Our robot's plastic hood has a 3 mm flange round its top opening, and a 3 mm lid lies on that. Both need support from the steel frame at six places. At each, an M6 × 12 screw comes down through lid and flange, 56.5 mm out from the face of a 25 mm square frame tube. The flange's underside lies 3 mm below the tube's top. The hood's wall begins 65 mm out from the tube. With the deck off, a fitter may lean on the lid, so allow 500 N on one support. The screw positions must match the lid's holes although the frame moves in welding. At 200 robots a year that makes 1200.

This is a short cantilever, so a flat steel plate welded to the tube's side does it. 500 N at 56.5 mm is 28 N m; a section of 30 × 6 mm takes that at 157 MPa, under the 235 of S235. At 4 mm thick it would reach 353 and bend.

Six millimetres also gives the screw a full thread: 3 of lid, 3 of flange and 6 of lug use up its 12 mm, and no nut is needed inside the hood.

The plate is laser-cut, 63.5 mm long, so it ends 1.5 mm short of the hood's wall. Its outer corners are rounded to 5 mm. The M6 hole is drilled and tapped once the frame is welded, so that it lands under the lid's hole whatever the weld has pulled.

The part in CadQuery (millimetres):

```python
"""Hood lug. The origin lies on its underside, in the middle of the screw hole; the tube's face is at x = -56.5, and z points up."""

import cadquery as cq

LID_X = 249
TUBE = 25
LUG_T = 6
RAIL_X = 180
RAIL_OUT = RAIL_X + TUBE / 2
LUG_W = 30
SIDE_LUG_REACH = LID_X - RAIL_OUT
HOOD_LUG_END = 7


def lug(length, width, reach, hole):
    """A plate that is welded on at one end, reach from its hole, and is rounded at the other."""
    return (
        cq.Workplane("XY")
        .center(length / 2 - reach, 0)
        .rect(length, width)
        .extrude(LUG_T)
        .edges("|Z and >X")
        .fillet(length - reach - 2)
        .faces(">Z")
        .workplane(origin=(0, 0, 0))
        .hole(hole)
    )


reach = SIDE_LUG_REACH

result = lug(reach + HOOD_LUG_END, LUG_W, reach, 6)
```
